This plate is the floor of a small racing quadcopter. Datum: the centre between the four motors, nose toward -y.

On top lie four arms, 10 mm wide, on the diagonals, each with M3 bolts 25.5 and 33.5 mm from the centre. Four posts stand at (±14.2, -28) and (±9, 32), also on M3 screws from below. Two upright camera plates, 1.5 mm thick and centred on x = ±10.25, locate here with tabs from y = -34.5 to -29.5. Four M2 screws on a 20 mm square, with 3.8 mm heads, sit above and must come out downward.

A 120 g battery hangs underneath on a 15 mm strap, with a 2.5 mm cushion between. No screw may reach it. A crash at 50 g pulls 59 N on the strap. Cutting must make no conductive dust. We need 2,000 a year.

Phenolic laminate, 2 mm, routed: its dust does not conduct, and 2,000 plates need no press tool. The outline follows the load, with a lobe under each arm's root, a nose for the camera plates and two ears round the rear posts. Between the lobes the sides curve in to a 35 mm waist.

All twelve M3 holes are countersunk to 5.8 mm. A standard head then stands only 0.25 mm proud, well inside the 2.5 mm cushion.

The strap slots are 16 x 2.5 mm at x = ±13.5. The strap crosses the top of the plate from one to the other, so its 59 N bears on the 24.5 mm of sheet between them and not on the 2.8 mm strips outside.

The tab slots are 1.7 x 5.7 mm, with 0.2 mm play across the camera plates and corners that a small cutter can reach. Four 4 mm holes let the M2 heads out.

CAD program (CadQuery, mm):

```python
"""Lower plate."""

import math
import cadquery as cq

SIDES = (1, -1)
M3_CLEAR = 3.2
COUNTERSINK = 5.8
ARM_ANGLES = (225, 315, 45, 135)  # front right, front left, rear left, rear right
PLATE_T = 2
THIN_T = 1.5
ARM_BOLTS = (25.5, 33.5)
LOBE_END, LOBE_W, LOBE_R, WAIST_R = 38, 11, 4, 23.5
STRAP_SLOT_X, STRAP_SLOT = 13.5, (16, 2.5)  # for the 15 mm strap that the pilot fits with the battery
FRONT_POST, REAR_POST = (14.2, -28), (9, 32)  # the front posts, hexagons 5 across flats, clear the camera plates by 0.3 at any angle
POSTS = [(s * x, y) for x, y in (FRONT_POST, REAR_POST) for s in SIDES]
NOSE_Y, TAIL_Y, TAIL_X = -37.5, 36, 12.5
TAIL = [(TAIL_X, TAIL_Y, 3.5), (5.3, TAIL_Y, 3), (4.5, 30, 3)]  # two ears round the rear standoffs
LOWER_NOSE, LOWER_CHEEK_X = (13.5, NOSE_Y, 1.5), 18
CAMERA_W = 19  # the micro camera standard
LOWER_TAB = (-34.5, -29.5)
TAB_PLAY = 0.2
TAB_END_PLAY = 0.7
TAB_R = 0.55
STACK = 20
STACK_POSTS = [(sx * STACK / 2, sy * STACK / 2) for sx in SIDES for sy in SIDES]
STACK_ACCESS = 4  # a stack screw comes out through the lower plate


def polar(along, across, angle):
    """A point given along and across a line from the origin."""
    c, s = math.cos(math.radians(angle)), math.sin(math.radians(angle))
    return along * c - across * s, along * s + across * c


def outline(corners):
    """A face through corners (x, y, radius)."""
    points = [cq.Vector(x, y, 0) for x, y, _ in corners]
    face = cq.Face.makeFromWires(cq.Wire.makePolygon(points, close=True))
    for point, (_, _, radius) in zip(points, corners):
        if radius:
            corner = min(face.Vertices(), key=lambda v: (v.Center() - point).Length)
            face = face.fillet2D(radius, [corner])
    return face


def both_sides(half):
    """The corners of an outline that is symmetric about x = 0."""
    return half + [(-x, y, r) for x, y, r in reversed(half)]


def lobe(angle):
    """The end of the plate under one arm's root."""
    return [(*polar(LOBE_END, s * LOBE_W / 2, angle), LOBE_R) for s in (-1, 1)]


WAIST = LOBE_W / math.sqrt(2)
BOLTS = [polar(u, 0, a) for a in ARM_ANGLES for u in ARM_BOLTS]
SIDE_X = (CAMERA_W + THIN_T) / 2


def tab_slots(tab):
    return (
        cq.Workplane("XY")
        .pushPoints([(s * SIDE_X, sum(tab) / 2) for s in SIDES])
        .rect(THIN_T + TAB_PLAY, tab[1] - tab[0] + TAB_END_PLAY)
        .extrude(PLATE_T)
        .edges("|Z")
        .fillet(TAB_R)
    )


half = [LOWER_NOSE, (LOWER_CHEEK_X, FRONT_POST[1] - 1.5, 2), (LOWER_CHEEK_X, -LOWER_CHEEK_X - WAIST, 1.1),
        *lobe(-45), (WAIST, 0, WAIST_R), *lobe(45), (TAIL_X, TAIL_X + WAIST, 3), *TAIL]
blank = cq.Solid.extrudeLinear(outline(both_sides(half)), cq.Vector(0, 0, PLATE_T))
underside = cq.Workplane(cq.Plane(origin=(0, 0, 0), xDir=(1, 0, 0), normal=(0, 0, -1)))

plate = (
    cq.Workplane(obj=blank)
    .pushPoints([(s * STRAP_SLOT_X, 0) for s in SIDES])
    .slot2D(*STRAP_SLOT, angle=90)
    .cutBlind(PLATE_T)
    .cut(tab_slots(LOWER_TAB))
    .pushPoints(STACK_POSTS)
    .circle(STACK_ACCESS / 2)
    .cutBlind(PLATE_T)
    .copyWorkplane(underside)
    .pushPoints([(x, -y) for x, y in BOLTS + POSTS])  # y runs backwards seen from below
    .cskHole(M3_CLEAR, COUNTERSINK, 90)
)

result = plate
```
